Inside a robot's wrist a short shaft carries the drive from a mitre gear to the input of the last reducer. All positions are distances from the point where the two mitre axes cross. The gear has a 14 mm bore with a 5 × 5 × 20 key and lies from 17 to 48, with a 0.5 shim behind it. A 6005 bearing sits from 52 to 64 and a 6004 from 98 to 110, both in one housing; a wave washer pushes the 6004's outer ring away from the gear with 100 N, to take up the play of the pair. The reducer's input is a 19 mm socket with a 6 × 6 × 20 key, open at 132 and 32 deep. Peak torque is 29 N m, which puts 1.4 kN on the gear's teeth at 21, turning at 2,970 rpm in grease. Build rate: 300 arms a year, one shaft in each.

The gear overhangs its bearing, so bending decides the steel. At the back of the 14 mm end the tooth force gives 1.4 kN × 27.5 mm = 39 N m, about 143 MPa, reversing each turn. Quenched and tempered 42CrMo4 has room for that and for the key seat, but not for a sharp corner at 48.5, where the 14 meets the collar. Such a corner raises the stress about 2.4 times, to some 340 MPa, which is all that the turned steel endures. So this corner has a 1 mm radius, sunk 1 into the collar's face so that the shim still lies flat, on a ring 1 wide; that brings the peak down to about 250 MPa. The mating gear's shaft has the same end and load, so its designer is asked for the same relief.

The shaft is turned between chuck and centre, 144 long. A collar 30 across, from 48.5 to 52, parts gear and bearing: the shim sets the mesh against one side, and the 6005 rests on the other. The seats are ground 0.01 over 25 and 20; between them the shaft drops to 24, so the 6005 slides freely up to its place.

A circlip groove just outside the 6004 lets the wave washer pull the whole shaft outward and seat the collar on the 6005. The tail slides 30 into the socket, 2 short of its floor. Both key seats are milled, and the centre hole stays in the end for grinding.

The model, in FreeCAD:

```python
"""Flange shaft."""

import math
import FreeCAD as App
import Part
from FreeCAD import Vector

PLAY = 0.04  # comes off a shaft that slides in
GEAR_BACK = 16  # how far the case reaches into its housing
KEYS = {14: (5, 5, 3), 19: (6, 6, 3.5)}  # DIN 6885 by shaft: width, height, seat depth
WRIST_FACE = -148


def broken(profile):
    """A profile of (r, z) or (r, z, chamfer) with its chamfers drawn out."""
    points = []
    for before, corner, after in zip(profile[-1:] + profile[:-1], profile, profile[1:] + profile[:1]):
        here = Vector(corner[0], 0, corner[1])
        if corner[2:]:
            points += [here + (Vector(p[0], 0, p[1]) - here).normalize() * corner[2] for p in (before, after)]
        else:
            points.append(here)
    return points


CARTRIDGE_SEAT = 100
CARTRIDGE_FLANGE = (88, 10)
BEARING_6004, BEARING_6005 = (20, 42, 12), (25, 47, 12)
SEAT_FIT = 0.01  # k5 under a bearing's inner ring; its outer ring slides into an H7 bore
SHIM = (14, 20, 0.5)
MITRE_BORE = 14
MITRE_BACK = 48
MITRE_FRONT = 17


def key_seat(shaft, z, length):
    """The seat of a DIN 6885 key, on the +x side of a shaft."""
    width, height, depth = KEYS[shaft]
    x, y = shaft / 2 - depth, width / 2
    low, high = z - length / 2, z + length / 2
    a, b = Vector(x, -y, low + y), Vector(x, y, low + y)
    c, d = Vector(x, y, high - y), Vector(x, -y, high - y)
    slot = Part.Wire([
        Part.Arc(a, Vector(x, 0, low), b).toShape(),
        Part.LineSegment(b, c).toShape(),
        Part.Arc(c, Vector(x, 0, high), d).toShape(),
        Part.LineSegment(d, a).toShape(),
    ])
    return Part.Face(slot).extrude(Vector(height, 0, 0))


def notch(r, groove):
    """A groove's corners in a profile of that radius."""
    floor, z, width = groove
    return [(r, z), (floor / 2, z), (floor / 2, z + width), (r, z + width)]


def slide(d):
    return (d - PLAY) / 2


BEARING_SEATS = [size[0] + SEAT_FIT for size in (BEARING_6004, BEARING_6005)]
TRUNNION_NOSE = MITRE_BACK + 4
CARTRIDGE_HEAD = CARTRIDGE_SEAT + CARTRIDGE_FLANGE[1]
SHAFT_COLLAR = TRUNNION_NOSE - MITRE_BACK - SHIM[2]
MITRE_KEY = (MITRE_BORE, 32, 20)
INPUT_SEAT, INPUT_GROOVE, INPUT_SOCKET = CARTRIDGE_HEAD - BEARING_6004[2], (19, CARTRIDGE_HEAD - 0.1, 1.3), -WRIST_FACE - GEAR_BACK
# The relief rounds the corner behind the gear; it is sunk into the collar's face, so that the shim lies flat
RELIEF_R, CORNER_R, CORNER_Z = 1, slide(MITRE_BORE), TRUNNION_NOSE - SHAFT_COLLAR
RELIEF = [(CORNER_R, CORNER_Z), (CORNER_R + RELIEF_R, CORNER_Z + RELIEF_R),
          (CORNER_R + 1.2 * RELIEF_R, CORNER_Z + RELIEF_R), (CORNER_R + 2 * RELIEF_R, CORNER_Z)]
FLANGE_SHAFT = [(0, MITRE_FRONT + 1), (slide(MITRE_BORE), MITRE_FRONT + 1, 0.5), *RELIEF,
                (15, CORNER_Z, 0.5), (15, TRUNNION_NOSE, 0.5), (BEARING_SEATS[1] / 2, TRUNNION_NOSE),
                (BEARING_SEATS[1] / 2, TRUNNION_NOSE + BEARING_6005[2] + 1, 0.3), (12, TRUNNION_NOSE + BEARING_6005[2] + 1), (12, INPUT_SEAT),
                (BEARING_SEATS[0] / 2, INPUT_SEAT), *notch(BEARING_SEATS[0] / 2, INPUT_GROOVE), (BEARING_SEATS[0] / 2, CARTRIDGE_HEAD + 5, 0.3),
                (slide(19), CARTRIDGE_HEAD + 5), (slide(19), INPUT_SOCKET + 30, 0.5), (2.3, INPUT_SOCKET + 30), (0, INPUT_SOCKET + 26)]  # it keeps its centre hole
FLANGE_SHAFT_KEYS = [MITRE_KEY, (19, INPUT_SOCKET + 16, 20)]

# The outline runs from the end of the relief's arc round to its start
points = broken(FLANGE_SHAFT)
split = points.index(Vector(CORNER_R, 0, CORNER_Z)) + 1
outline = Part.makePolygon(points[split:] + points[:split])
bend = RELIEF_R * math.sqrt(0.5)
arc = Part.Arc(points[split - 1], Vector(CORNER_R + RELIEF_R - bend, 0, CORNER_Z + bend), points[split]).toShape()
section = Part.Face(Part.Wire(outline.Edges + [arc]))

piece = section.revolve(Vector(0, 0, 0), Vector(0, 0, 1), 360)
for key in FLANGE_SHAFT_KEYS:
    piece = piece.cut(key_seat(*key))

result = piece
Part.show(result)
```
